- Presses a clock's winding click into its ratchet. Everything sits on the back face of the great wheel (datum), about the ratchet's axis; angles run anticlockwise seen from behind.
- The click's back touches at radius 6.0, at -10°, between 0.05 and 0.85 mm above the face. Each ratchet tooth pushes that point outward by 0.54 mm.
- The wheel is 1.5 mm thick and has a 0.5 mm hole at radius 6.2, 150°.
- Two rivets with 1.5 mm shanks stand at radius 7.15, 100° and at radius 7.9, -4°. Their 3.6 mm heads begin 0.95 mm above the face.
- The ratchet's teeth reach radius 4.5.
- 16 clicks a turn, 3.7 turns a day: some 21,600 lifts a year.
- Lightly oiled, dry.
- 20,000 pieces a year.

There is a free ring of space between the ratchet's teeth and the rivets, so a bent wire fits where a flat spring would need its own seat. I use 0.4 mm spring steel wire, formed to an arc of 6.2 mm radius from about 144° to the rivet at 100°, and to 5.85 mm from there to the tip. At 144° it turns down through a 0.6 mm bend, and a straight leg drops into the wheel's hole.

The wire runs 0.6 mm above the face, level with the click and 0.15 mm under the rivet heads, so the head at -4° keeps its tip from riding up. The rivet at 100° touches the arc's outside and acts as fulcrum. That leaves 110° of arc, 11.9 mm, to bend beyond it. The leg can turn in its hole, so the 50° behind the rivet bends a little too. Each lift uncurls the wire and draws its tip back by about 0.5 mm. The tip therefore runs some 0.8 mm past the click's touching point; with 0.3 mm it would slip off before the top of the tooth.

Its rate at the click is about 0.77 N/mm, so a tooth's 0.54 mm takes 0.4 N more and adds about 410 MPa, which spring wire stands for these lifts. A plain 6.2 mm arc only touches the seated click and presses it with no force, so the tighter arc beyond the rivet brings the free tip 0.5 mm further in. That puts 0.4 N on the seated click and brings the wire to about 790 MPa at the top of a tooth, still well under the 2,000 MPa and more at which such wire breaks. The second rivet leaves 0.75 mm of room, enough for the lift.

The model, in CadQuery:

```python
"""Click spring. An arc of wire about the ratchet's axis, with one end turned down into the great wheel.

z = 0 is the arc's middle line, 0.6 mm above the wheel's back face.
It is drawn free; on the wheel the seated click holds its tip 0.5 mm further out.
"""

from math import atan2, degrees
import cadquery as cq

GREAT_T = 1.5
WIRE_D = 0.4
WIRE_R = 6.2
WIRE_FULCRUM = 100  # the rivet that the wire bears on
FREE_R = 5.85  # closes the wire beyond that rivet, to press the seated click
WIRE_TIP = -10
WIRE_HOOK = 150
WIRE_BEND = 0.6
WIRE_LEG = GREAT_T
# The tip runs past the click's touching point, because a lift draws it back 0.5 mm.
WIRE_START, WIRE_END = WIRE_TIP - 8, WIRE_HOOK - degrees(atan2(WIRE_BEND, WIRE_R))
FREE_START = WIRE_FULCRUM - (WIRE_FULCRUM - WIRE_START) * WIRE_R / FREE_R  # the same length on the smaller radius

arc = cq.Edge.makeCircle(WIRE_R, angle1=WIRE_FULCRUM, angle2=WIRE_END)
free = cq.Edge.makeCircle(FREE_R, arc.positionAt(0) * (1 - FREE_R / WIRE_R), angle1=FREE_START, angle2=WIRE_FULCRUM)
bend_start, along = arc.positionAt(1), arc.tangentAt(1)
bend_end = bend_start + along * WIRE_BEND - cq.Vector(0, 0, WIRE_BEND)
bend = cq.Edge.makeTangentArc(bend_start, along, bend_end)
leg = cq.Edge.makeLine(bend_end, bend_end - cq.Vector(0, 0, WIRE_LEG))
path = cq.Wire.assembleEdges([free, arc, bend, leg])

spring = (
    cq.Workplane(cq.Plane(origin=free.positionAt(0), xDir=(0, 0, 1), normal=free.tangentAt(0)))
    .circle(WIRE_D / 2)
    .sweep(path)
)

result = spring
```
